Two bars, one for each pole, share out a drone battery's current inside a closed box. One lies above the other, and both should be the same part.

Distances run along the bar from the screw at the battery connector.

- At 0: a connector tab 24 wide, with an M8 screw.
- At 77: an insulating post with an M5 thread.
- At 18 and 32: the leads to the four motors, two stacked M5 ring lugs at each place, 11 wide.
- At 46: a pair of thin supply lugs, M5, on the lower bar only. The upper bar's pair lies at 77, under the screw into its post.
- At 61: the lower bar carries the upper bar's post, which has an M5 stud.
- 340 A lasting, 500 A for 10 s.
- Damp air; vibration. 1,000 a year.

Current and joints set this part. I cut it flat from 5 mm copper by laser, 95 by 24 mm, so it laps the connector's tab over its full width. No bends are needed.

Across an M5 thread the section is at least 19 × 5 = 95 mm². That carries 3.6 A/mm² lasting and 5.3 A/mm² at the peak. Even if all 340 A ran the 77 mm to the post, the bar would make only about 1.3 W.

The 5 mm thickness also gives M5 about six threads, so lugs are screwed straight into the bar and no loose nuts are needed in a tight box. At 14 mm spacing the 11 mm lugs clear each other by 3 mm.

All four M5 threads are in every bar, though the upper one leaves two empty. One part then serves both poles. The M8 and the post's M5 pass through plain holes of 9 and 5.5 mm.

The model, in build123d:

```python
"""Busbar."""

import math
from collections import namedtuple
from build123d import *

CLEAR = {3: 3.4, 4: 4.5, 5: 5.5, 6: 6.6, 8: 9, 10: 11}
PITCH = {2.5: 0.45, 3: 0.5, 4: 0.7, 5: 0.8, 6: 1, 8: 1.25, 10: 1.5, 12: 1.75}
TAP_DRILL = {3: 2.5, 4: 3.3, 5: 4.2, 6: 5, 8: 6.8, 10: 8.5}
NZ = (0, 0, -1)


def tan(angle):
    return math.tan(math.radians(angle))


def turned(profile):
    """A solid of revolution about z from the corners (radius, z) of its half section."""
    with BuildPart() as part:
        with BuildSketch(Plane.XZ) as half:
            add(outline(profile))
        revolve(half.sketch, Axis.Z)
    return part.part


def outline(points):
    """A face from (x, y) corners; a third number rounds that corner."""
    flat = [p[:2] for p in points]
    area = sum(a[0] * b[1] - b[0] * a[1] for a, b in zip(flat, flat[1:] + flat[:1]))
    with BuildSketch() as sketch:
        Polygon(*(flat if area > 0 else flat[::-1]), align=None)
        for x, y, radius in (p for p in points if len(p) > 2):
            fillet(sketch.vertices().sort_by_distance((x, y, 0))[0], radius)
    return sketch.sketch


Bore = namedtuple("Bore", "at along d depth tap thread ream flat", defaults=(0, 0, False, False))


def tapped(at, along, size, thread):
    return Bore(at, along, TAP_DRILL[size], thread + 3 * PITCH[size], size, thread)


def tapped_through(at, along, size, wall):
    return tapped(at, along, size, wall + 2.5 * PITCH[size])


def drills(holes):
    """What the drills and taps take away; depths are to the end of the full diameter."""
    cutters = []
    for hole in holes:
        radius, point = hole.d / 2, 0 if hole.flat else hole.d / 2 / tan(59)
        mouth = [(hole.tap / 2, -1), (hole.tap / 2, hole.thread), (radius, hole.thread)] if hole.tap else [(radius, -1)]
        cutters.append(Plane(origin=hole.at, z_dir=hole.along) * turned([(0, -1), *mouth, (radius, hole.depth), (0, hole.depth + point)]))
    return cutters


BUSBAR_L = 95
BUSBAR_W = 24
BUSBAR_T = 5
BUSBAR_SPAN = 77
BUSBAR_LUGS = (18, 32)
BUSBAR_TIER = 61
TAB_SCREW = 8
FEED_LUGS = {"plus": 46, "minus": BUSBAR_SPAN}
BUSBAR_HOLES = [tapped_through((x, 0, BUSBAR_T), NZ, 5, BUSBAR_T) for x in (*BUSBAR_LUGS, FEED_LUGS["plus"], BUSBAR_TIER)]


def busbar_face():
    with BuildSketch() as face:
        with Locations((BUSBAR_SPAN / 2, 0)):
            RectangleRounded(BUSBAR_L, BUSBAR_W, 3)
        Circle(CLEAR[TAB_SCREW] / 2, mode=Mode.SUBTRACT)
        with Locations((BUSBAR_SPAN, 0)):
            Circle(CLEAR[5] / 2, mode=Mode.SUBTRACT)
    return face.sketch


with BuildPart() as part:
    extrude(busbar_face(), BUSBAR_T)
    add(drills(BUSBAR_HOLES), mode=Mode.SUBTRACT)

result = part.part
```
